- Fixed part of the hinge by which a phone holder swings up from a transmitter.
- Datum: transmitter's middle x = 0, lower edge y = 0, face z = 0.
- Floor: z = −13.5, 1.5 mm thick, with holes for 2 x 6 mm thread-forming screws from below at (±6.5, 65.1).
- Room along y: 62.0 to 68.8 at the floor; at the face it begins at 62.95. The holder's ears stand at x = ±12.8.
- Pivot axis: along x at y = 65.8, z = −3. Two sliding cams, 3.44 (y) x 3.74 (z) at their outer faces and 5.3 long, narrow inward by 0.6° a side. Their outer faces are at x = ±12.7 and move inward 0.5 mm. One spring, 3.2 across and 14.8 long, pushes them apart with 20 N; they must not turn.
- As the holder swings, its lip passes over the block 3.8 mm from the axis. Open, the holder's lip rests on the block's far side at z = −5.8. A 200 g phone, 44 mm beyond the axis, presses it there with about 30 N.
- Made 100,000 times a year.

One straight channel through the block answers most of this. It is rectangular, 3.56 x 3.86 mm at its mouths, so the cams slide with 0.12 mm of play but can't turn. It narrows slightly toward the middle, where the spring lies, because two slides form it and meet there.

The block is moulded in ABS, 25.3 mm long at its foot, and leaves at least 0.15 mm to each ear. About 1 mm of wall remains round the channel. Below it, three pockets from underneath keep the plastic thin, with walls of about 1.3 mm, and leave two solid columns for the screws.

The far side is a plain face where the lip can rest. The phone tries to tip the block over its far foot: 2 N x 41 mm / 3.65 mm = 22 N, or 11 N a screw. Each has 4.5 mm of thread in a 1.6 mm hole. The long upper edges are rounded by 1 mm, so that the swinging lip clears them by 0.1 mm; square edges would stand in its way.

The part in CadQuery (millimetres):

```python
"""Hinge block."""

import cadquery as cq

RIB = 1.2
LEAST_DRAFT = 0.6
CLOSE_PLAY = 0.12
TX_CROWN = 68.8
HOLDER_DEPTH = 13.5
BLOCK_HALF = 12.6
BLOCK_Y = 63.05
HOLDER_PIN_Y = 65.8
HOLDER_PIN_Z = -3.0
CAM = (3.44, 3.74, 5.3)
CAM_FACE = 12.7
TX_PILOT = 1.6
BLOCK_SCREW = (6.5, 65.1)
SIDES = (1, -1)

PIN_AT = (HOLDER_PIN_Y, HOLDER_PIN_Z)
BLOCK_TOP = TX_CROWN - 0.15


def prism(x0, x1, y0, y1, start, end):
    """An upright block that narrows by its draft from start to end."""
    return (
        cq.Workplane("XY", origin=((x0 + x1) / 2, (y0 + y1) / 2, start))
        .rect(x1 - x0, y1 - y0)
        .extrude(end - start, taper=LEAST_DRAFT)
    )


body = prism(-BLOCK_HALF - 0.05, BLOCK_HALF + 0.05, BLOCK_Y - 0.1, BLOCK_TOP + 0.1, -HOLDER_DEPTH, 0)
body = body.faces(">Z").edges("|X").fillet(1.0)

# pockets between and beside the screws
for x0, x1 in (
    (-BLOCK_SCREW[0] + 2.1, BLOCK_SCREW[0] - 2.1),
    (BLOCK_SCREW[0] + 2.1, BLOCK_HALF - RIB),
    (RIB - BLOCK_HALF, -BLOCK_SCREW[0] - 2.1),
):
    body = body.cut(
        prism(x0, x1, BLOCK_Y + RIB, BLOCK_TOP - RIB, -HOLDER_DEPTH, HOLDER_PIN_Z - CAM[1] / 2 - RIB)
    )

# screw pilots, with a lead at the mouth
pilots = (
    cq.Workplane("XY", origin=(0, 0, -HOLDER_DEPTH))
    .pushPoints([(side * BLOCK_SCREW[0], BLOCK_SCREW[1]) for side in SIDES])
    .circle(TX_PILOT / 2)
    .extrude(7)
)
body = body.cut(pilots)
body = body.faces("<Z").edges("%CIRCLE").chamfer(0.2)

# Half of the channel through the hinge block, in which the cams slide and their spring lies
cam_way = (
    cq.Workplane("YZ", origin=(-CAM_FACE, 0, 0))
    .center(*PIN_AT)
    .rect(CAM[0] + CLOSE_PLAY, CAM[1] + CLOSE_PLAY)
    .extrude(CAM_FACE, taper=LEAST_DRAFT)
)
body = body.cut(cam_way).cut(cam_way.mirror("YZ"))

result = body
```
